The front half of the cover just above a robot's elbow. Datum: the arm's centre line, level with the elbow axis, which runs across the arm 20 mm ahead of that line.

- Below: a round sleeve on the elbow axis, radius 37.2, fixed to the same link.
- Above: the upper arm's cover ends at 56.6 and is about 94 mm across, nearly round. It turns against this one.
- Behind: the cover's rear half meets it 2 mm behind the centre line. It has two screw holes, 40.6 to either side and 50.5 up, with screws for plastic, 2.9 × 9.5, coming from the rear.
- In front: with the elbow folded to 130° the forearm's cover stands along a line from the elbow axis, about 25.5° ahead of straight up.
- Inside: a bracket reaches 24 ahead of the centre line and 36 to the robot's left, with a sharp upright corner there that ends 50 up.
- Knocks by hand only. 100 a year.

What shapes this cover is the folded forearm. Its front keeps to a line about 24° ahead of straight up from the elbow axis, so at 130° about 1.5° stays free, or 1.6 mm at 60 mm from the axis. The skin widens upward along that line until it nearly matches the round of the upper arm's cover, and stops 0.6 mm short of it.

The lower edge is cut by a cylinder of 37.8 mm radius, which leaves an even 0.6 mm seam along the sleeve.

With an even wall the inside would run about 0.2 mm into the bracket's sharp front corner, 36 to the side and 24 ahead, just above the lower edge. So an upright groove in the wall keeps 0.6 mm off both faces of that corner, and ends 0.6 mm above it. At its thinnest, by the lower edge, it leaves about 1.3 mm of wall, which is enough for knocks by hand.

A free-form skin at a hundred a year suits sintered nylon: no mould, and the bosses grow with it. The wall is 2 mm. Two 8 mm bosses with 2.3 mm pilot holes take the screws from the rear half, so no screw shows in front. Small webs tie the bosses to the side walls. It's painted after printing.

The model, in build123d:

```python
"""Cowl front."""

import math
from bisect import bisect
from itertools import accumulate
from build123d import *

SEAM = 0.6  # between two covers
BOSS_D, PILOT_D = 8, 2.3  # for the 2.9 screws in plastic
ELBOW_AHEAD = 20
ARM_SPLIT = 2
COWL_ROWS = [(6, 40, -23, 20, 3.2), (20, 43, -28, 33, 3.2), (33, 45, -34.5, 41, 2.9), (45, 46, -40, 45, 2.4), (56, 46.5, -45, 46.5, 2)]
COWL_BOLTS = [(-40.6, 50.5), (40.6, 50.5)]
SLEEVE_R = 37.2
BRACKET = (36, -24, 50)  # its sharp front corner: x, y and top
X, Y, Z = Vector(1, 0, 0), Vector(0, 1, 0), Vector(0, 0, 1)


def facing(origin, z_dir, x_dir=None):
    return (Plane(origin, x_dir, z_dir) if x_dir else Plane(origin, z_dir=z_dir)).location


def on(frame, spots):
    return [frame * spot for spot in spots]


def block(x0, x1, y0, y1, z0, z1):
    return Solid.make_box(x1 - x0, y1 - y0, z1 - z0, Plane((x0, y0, z0)))


def rod(d, start, way, length):
    return Solid.make_cylinder(d / 2, length, Plane(start, z_dir=way))


def finished(part):
    """The solid. Its list of drilled holes stays empty, as the pilot holes are printed."""
    part.part.bores = []
    return part.part


def largest(shape):
    return max(shape.solids(), key=lambda s: s.volume)


def oval(plane, x0, x1, y0, y1, n, count=32):
    """A closed section; n is 2 for an ellipse and 6 for nearly a rectangle."""
    power = lambda v: math.copysign(abs(v) ** (2 / n), v)
    fine = [Vector((x0 + x1) / 2 + (x1 - x0) / 2 * power(math.sin(t)), (y0 + y1) / 2 + (y1 - y0) / 2 * power(math.cos(t))) for t in (k * math.pi / 400 for k in range(801))]
    run = [0, *accumulate((b - a).length for a, b in zip(fine, fine[1:]))]
    spots = [(bisect(run, s := run[-1] * k / count) - 1, s) for k in range(count)]
    points = [plane.from_local_coords(fine[i] + (fine[i + 1] - fine[i]) * ((s - run[i]) / (run[i + 1] - run[i]))) for i, s in spots]
    return Wire([Edge.make_spline(points, periodic=True, parameters=list(range(count + 1)))])


def even(rows, count):
    """Rows at even steps, on curves that pass through the given ones and never overshoot them."""
    steps = [math.hypot(b[0] - a[0], max(abs(v - u) for u, v in zip(a[1:5], b[1:5]))) for a, b in zip(rows, rows[1:])]
    rates = [[(v - u) / h for u, v in zip(a, b)] for a, b, h in zip(rows, rows[1:], steps)]
    slopes = [rates[0], *([2 * p * q / (p + q) if p * q > 0 else 0 for p, q in zip(a, b)] for a, b in zip(rates, rates[1:])), rates[-1]]
    out = []
    for i in range(count):
        s, k = i * sum(steps) / (count - 1), 0
        while k < len(steps) - 1 and s > steps[k]:
            s, k = s - steps[k], k + 1
        t, h = s / steps[k], steps[k]
        out.append([(1 + 2 * t) * (1 - t) ** 2 * a + t * (1 - t) ** 2 * h * p + t * t * (3 - 2 * t) * b + t * t * (t - 1) * h * q for a, b, p, q in zip(rows[k], rows[k + 1], slopes[k], slopes[k + 1])])
    return out


def sculpted(rows, wall=0.0, count=12, plane=Plane.XY, ends=(-0.5, -0.5)):
    """A smooth solid through rows: z, x0, x1, y0, y1, fullness. With a wall, the room inside it, which stops short of the two ends by so much."""
    if wall:
        slope = lambda k, i: (rows[min(k + 1, len(rows) - 1)][i] - rows[max(k - 1, 0)][i]) / (rows[min(k + 1, len(rows) - 1)][0] - rows[max(k - 1, 0)][0])
        rows = [[r[0], *(r[i] + wall * math.hypot(1, slope(k, i)) * (1 if i % 2 else -1) for i in range(1, 5)), r[5]] for k, r in enumerate(rows)]
        rows[0][0] += min(ends[0], 0)
        rows[-1][0] -= min(ends[1], 0)
    solid = Solid.make_loft([oval(plane.offset(z), *rest) for z, *rest in even(rows, count)])
    return largest(solid & plane.location * block(-500, 500, -500, 500, rows[0][0] + (ends[0] if ends[0] > 0 else -1), rows[-1][0] - (ends[1] if ends[1] > 0 else -1))) if wall and max(ends) > 0 else solid


def centred(rows):
    return [(z, -half, half, front, back, n) for z, half, front, back, n in rows]


def pillars(spots, length, inside, d=BOSS_D):
    """Bosses that rise from each place along its +z until they meet a cover."""
    return [largest(spot * rod(d, (0, 0, 0), Z, length) & inside) for spot in spots]


def pilots(spots, depth=9):
    return [spot * rod(PILOT_D, (0, 0, -1), Z, depth + 1) for spot in spots]


def split_spots(bolts, way):
    return [facing((x, ARM_SPLIT, z), way) for x, z in bolts]


def front_half(shell, inside, bolts, place=Pos()):
    """An arm cover's front, with the bosses that the screws from the back go into."""
    with BuildPart() as part:
        add(shell & block(-100, 100, -100, ARM_SPLIT, -300, 100))
        add(pillars(on(place, split_spots(bolts, -Y)), 12, inside))
        add([place * block(*sorted((x, 1.4 * x)), -8, ARM_SPLIT, z - 1, z + 1) & inside for x, z in bolts])
        add(pilots(on(place, split_spots(bolts, -Y))), mode=Mode.SUBTRACT)
    return finished(part)


def elbow_shell(rows):
    """The shell of a cover beside the elbow, and the room that its bosses fill."""
    barrel = rod(2 * (SLEEVE_R + SEAM), (-60, -ELBOW_AHEAD, 0), X, 120)
    return largest(sculpted(centred(rows)) - sculpted(centred(rows), 2) - barrel), sculpted(centred(rows), 0.8)


shell, inside = elbow_shell(COWL_ROWS)
x, y, top = BRACKET
groove = block(x - 6, x + SEAM, y - SEAM, y + 9, 0, top + SEAM)  # keeps the wall off the bracket's corner
result = front_half(largest(shell - groove), inside, COWL_BOLTS)
```
